- Sets a mitre gear's place on a 20 mm steel tube in a robot's wrist, and passes its thrust to a retaining ring.
- Along the tube, from the ring's front face: a steel shim, 20 × 28 × 0.5 mm, then this part, then the gear's hub, 32 mm across, whose back must lie at 6.8 mm.
- The fitter corrects the gear's mesh by choosing another shim, 0.3 to 0.7 mm thick.
- Around it, a cap that does not turn with the tube has a bore of 28.5 mm.
- Thrust: about 10 N at peak torque. Speed: up to 3,400 rpm against the cap.
- Runs in grease.
- 300 a year.

With a 0.5 mm shim, 6.8 − 0.5 leaves a length of 6.3 mm. That length decides the gear's mesh, so both ends must be parallel and must not wear. The part is turned from C45 bar, parted off and faced to length. The shim does the fine setting, so every spacer can be the same.

The bore is 20.1 mm and slides over the tube. The outside is 26 mm: this turns inside the fixed 28.5 mm cap with 1.25 mm to spare all round, and still gives a ring of contact more than 2 mm wide for a thrust of only 10 N. All four edges have 0.3 mm chamfers, so no burr can hold the gear off its seat.

The model, in build123d:

```python
"""Mitre spacer. It lies along z, from its face on the shim at z = 0, which is 0.5 mm in front of the ring's front face."""

import math
from typing import NamedTuple
from build123d import *

SEAM = -105
NOSE = 458
MOTOR_PLATE_T = 8
COVER_FACE = SEAM - MOTOR_PLATE_T
MITRE_X = 529  # common apex of the mitre gears in the fork


def facing(origin, way, x_dir=None):
    """The plane at origin that looks along "+X", "-Y" and so on."""
    normal = [(way[1] == a) * (1 if way[0] == "+" else -1) for a in "XYZ"]
    return Plane(origin=origin, x_dir=x_dir or ((0, 1, 0) if way[1] == "X" else (1, 0, 0)), z_dir=normal)


def spun(outline, at=Plane.XY, edges=()):
    """A solid of revolution from (diameter, height) corners; edges lists (corner, radius)."""
    corners = [(d / 2, z) for d, z in outline]
    with BuildPart() as solid:
        with BuildSketch(Plane.XZ) as half:
            with BuildLine():
                Polyline(*corners, close=True)
            make_face()
            for k, radius in edges:
                fillet(half.vertices().sort_by_distance((*corners[k], 0))[0], radius)
        revolve(axis=Axis.Z)
    return at.location * solid.part


def oval(x0, x1, radius):
    with BuildSketch() as outline:
        with Locations(((x0 + x1) / 2, 0)):
            SlotCenterToCenter(x1 - x0, 2 * radius)
    return outline.sketch


POINT = 0.3  # height of a drill's point for each millimetre of its diameter
LEAD_IN = 0.5


class Bore(NamedTuple):
    """Round steps (diameter, depth) below the plane at. Those numbered in seats locate a part and have a lead-in."""
    at: Plane
    steps: list
    seats: tuple = ()


class Notch(NamedTuple):
    """A zero notch in the edge of the face at, whose x points outward; it ends r from the origin. At an axis's zero one gauge blade enters the notches of both links."""
    at: Plane
    r: float
    depth: float = 8


NOTCH_W, NOTCH_L = 4, 16


class Key(NamedTuple):
    """DIN 6885 A, square: its side, its length, and the depth of its seat in the shaft."""
    wide: float
    long: float
    deep: float

    def top(self, d):
        return d / 2 - self.deep + self.wide


class Keyseat(NamedTuple):
    """The seat of a key in a shaft along z, toward +x."""
    key: Key
    d: float
    z: float

    @property
    def at(self):
        return radial(self.d - 2 * self.key.deep, self.z)


TUBE_KEY = Key(3, 10, 1.8)


def key_outline(key):
    with BuildSketch() as outline:
        SlotOverall(key.long, key.wide, rotation=90)
    return outline.sketch


def cut(*features):
    """Takes holes, bores, notches and keyseats out of the piece that is being built."""
    for f in features:
        if isinstance(f, Notch):
            extrude(f.at * oval(f.r + NOTCH_W / 2, f.r + NOTCH_L, NOTCH_W / 2), amount=-f.depth, mode=Mode.SUBTRACT)
            continue
        if isinstance(f, Keyseat):
            extrude(f.at * key_outline(f.key), amount=f.key.wide, mode=Mode.SUBTRACT)
            continue
        if isinstance(f, Bore):
            outline, top = [(0, 0)], 0
            for k, (d, depth) in enumerate(f.steps):
                outline += [(d + 2 * LEAD_IN, -top), (d, -top - LEAD_IN)] if k in f.seats else [(d, -top)]
                outline, top = outline + [(d, -depth)], depth
            add(spun(outline + [(0, -top)], f.at), mode=Mode.SUBTRACT)
            continue
        outline = [(0, 0), *([(f.sink[0], 0), (f.sink[0], -f.sink[1]), (f.d, -f.sink[1])] if f.sink else [(f.d, 0)]), (f.d, -f.depth)]
        if f.drilled > f.depth:
            outline += [(f.drill, -f.depth), (f.drill, -f.drilled)]
        hole = spun(outline + [(0, -f.drilled - (0 if f.through else POINT * f.drill))])
        add([f.at.location * Pos(x, y) * hole for x, y in f.spots], mode=Mode.SUBTRACT)


def radial(d, z, turn=0):
    """The plane that touches the diameter d at height z."""
    return Plane(Rot(0, 0, turn) * facing((d / 2, 0, z), "+X").location)


def broken(outline, size=LEAD_IN):
    """A turned outline with a chamfer at each corner that has a third entry."""
    out = []
    for k, (d, z, *marked) in enumerate(outline):
        if not marked:
            out.append((d, z))
            continue
        for d1, z1, *_ in (outline[k - 1], outline[(k + 1) % len(outline)]):
            far = math.hypot((d1 - d) / 2, z1 - z)
            out.append((round(d + (d1 - d) * size / far, 3), round(z + (z1 - z) * size / far, 3)))
    return out


C = "chamfer"


class Mitre(NamedTuple):
    """A stock mitre gear with a keyway. Origin at the apex, hub toward -z, key and set screw toward +x. back is its mounting distance."""
    module: float
    teeth: int
    face: float
    back: float
    hub: float
    bore: float
    key: Key
    screw: int

    @property
    def screw_z(self):
        return 0.9 * self.screw - self.back

    @property
    def key_at(self):
        """From the apex to the middle of its key."""
        return self.back - 0.5 - self.key.long / 2


TUBE_D = 20
SHIM_T = 0.5  # the shim between the ring and this spacer; the fitter measures the housing and picks it from 0.3 to 0.7
TUBE_MITRE = Mitre(1.25, 32, 8, 40, 32, TUBE_D, TUBE_KEY, 4)


class Pulley(NamedTuple):
    """A stock HTD 3M pulley with a keyway toward +x. flanges: the sides that have one; screw_z: the height of its set screw, if it has one; nose: a lead-in cone at +z."""
    teeth: int
    bore: float
    key: Key
    wide: float = 12
    flanges: tuple = (-1, 1)
    screw_z: float | None = 0
    nose: float = 0

    @property
    def pitch_d(self):
        return BELT_PITCH * self.teeth / math.pi

    @property
    def d(self):
        return round(self.pitch_d - 0.76, 2)


BELT_PITCH = 3
IDLER_D = 32
HUB_JOURNAL = 28
TUBE_PULLEYS = {"J4": Pulley(48, HUB_JOURNAL, TUBE_KEY), "J5": Pulley(48, TUBE_D, TUBE_KEY, screw_z=None)}
BEARINGS = {"688": (8, 16, 5), "6201": (12, IDLER_D, 10), "6804": (20, 32, 7), "6810": (50, 65, 7)}  # all are sealed on both sides
TUBE_CLIP = (19, 1.2, 2.6, 4)


def turned(outline, *features):
    with BuildPart() as piece:
        add(spun(outline))
        cut(*features)
    return piece.part


HUB_BEARING = NOSE + 16  # rear face of the J5 tube's front bearing, which locates it
PULLEY_W, REAR_CLIP = TUBE_PULLEYS["J5"].wide, COVER_FACE + BEARINGS["6804"][2]
BELT_X = {"J4": SEAM + 21, "J5": REAR_CLIP + TUBE_CLIP[1] + PULLEY_W / 2}
TUBE_CLIPS = (REAR_CLIP, BELT_X["J5"] + PULLEY_W / 2, HUB_BEARING - TUBE_CLIP[1], HUB_BEARING + 7, COVER_FACE - TUBE_CLIP[1])  # rear faces of its five circlips
TUBE_SHIM_X = max(TUBE_CLIPS) + TUBE_CLIP[1]
SPACER_D, SPACER_L = 26, MITRE_X - TUBE_MITRE.back - TUBE_SHIM_X - SHIM_T
MITRE_SPACER = broken([(TUBE_D + 0.1, 0, C), (SPACER_D, 0, C), (SPACER_D, SPACER_L, C), (TUBE_D + 0.1, SPACER_L, C)], 0.3)

result = turned(MITRE_SPACER)
```
